Between an induction coil and the glowing graphite disc that it heats, a barrier must keep process gas and flakes off the coil. Positions are from the disc's axis.

- It must not take up the coil's 25 kHz field
- The coil's room is purged, which keeps process gas out at the barrier's gaps
- Support: a ledge only, from 287 to 289.5 mm radius, 4 mm deep, in two separate halves of graphite
- Coil: 3 mm below the ledge, 2 mm at the sleeve of its joint; disc: 7 mm above it, at up to 1,200 °C
- Centre: a turning plate of 100 mm passes through
- Four upright rods of 4 mm pass through, at (125, −171), (−139, 6), (−232, 70) and (−232, −70)
- It lifts out by hand for cleaning
- 40 a year

The field rules out metal and graphite, and the heat rules out plastics. Opaque quartz lets the field pass, holds back some of the radiation and bears sudden heating. It is cut from plate and ground.

The disc is 578.4 mm across, ground to ±0.1 mm, and 4 mm thick, so it lies flush in the ledge. Cold, it has 0.3 mm of play all round and rests on 2.2 mm of ledge, or 1.9 mm at one side if pushed right over. The play is small, but the ledge's two halves are separate and can give a little, which keeps the disc from jamming.

Graphite grows when hot and quartz hardly does. At 500 °C the ledge's radius is 0.6 mm larger, and the disc can lie up to 0.9 mm off centre. A disc of 577 mm, pushed right over, would miss the ledge by up to 0.7 mm at one side; this one still rests on 0.7 mm there. A slit would open only above about 750 °C. To let the disc drop, the ledge's radius would have to outgrow the disc's by 2.2 mm, which it doesn't do even at 1,000 °C.

The 106 mm bore clears the turning plate by 3 mm. Four 8 mm holes give each rod 2 mm all round.

None of these gaps lets a finger in, and finger holes would let in gas and flakes. So the disc comes with three hooks of 2 mm round stainless steel wire, 120 mm long, with 10 mm toes and a finger ring at the top. To lift the disc out by hand, they go down beside the plate and are turned under the edge of the bore. The program shows only the disc.

It weighs 2.2 kg and is held only at its rim. Cold, it sags by about 0.1 mm; quartz creeps when very hot, so the sag should be checked at each cleaning.

CAD program (OpenSCAD, mm):

```openscad
// Coil cover. Heights are from the machine's underside, 178 below the ledge.

$fn = 360;

LIGHT_PIPE_AT = [125, -171];
LIGHT_PIPE_D = 4;
LIFT_R = 73;
LIFT_ANGLES = [185, 74, -74];
QUARTZ_R = 289.2;  // 0.3 of play when cold, and still on the ledge when that has grown
QUARTZ_BORE = 106;  // the lifting hooks go down between it and the plate
QUARTZ_Z = 178;
QUARTZ_T = 4;
SATELLITES = 8;
PITCH_R = 212;
SPIDER = 360 * floor(SATELLITES / 2) / SATELLITES;

module at_lift_rods() {
    rotate(SPIDER)
        translate([PITCH_R, 0])
            for (angle = LIFT_ANGLES)
                rotate(angle)
                    translate([LIFT_R, 0])
                        children();
}

module cover() {
    translate([0, 0, QUARTZ_Z])
        linear_extrude(height = QUARTZ_T)
            difference() {
                circle(r = QUARTZ_R);
                circle(d = QUARTZ_BORE);
                translate(LIGHT_PIPE_AT)
                    circle(d = 2 * LIGHT_PIPE_D);
                at_lift_rods()
                    circle(d = 2 * LIGHT_PIPE_D);
            }
}

cover();
```
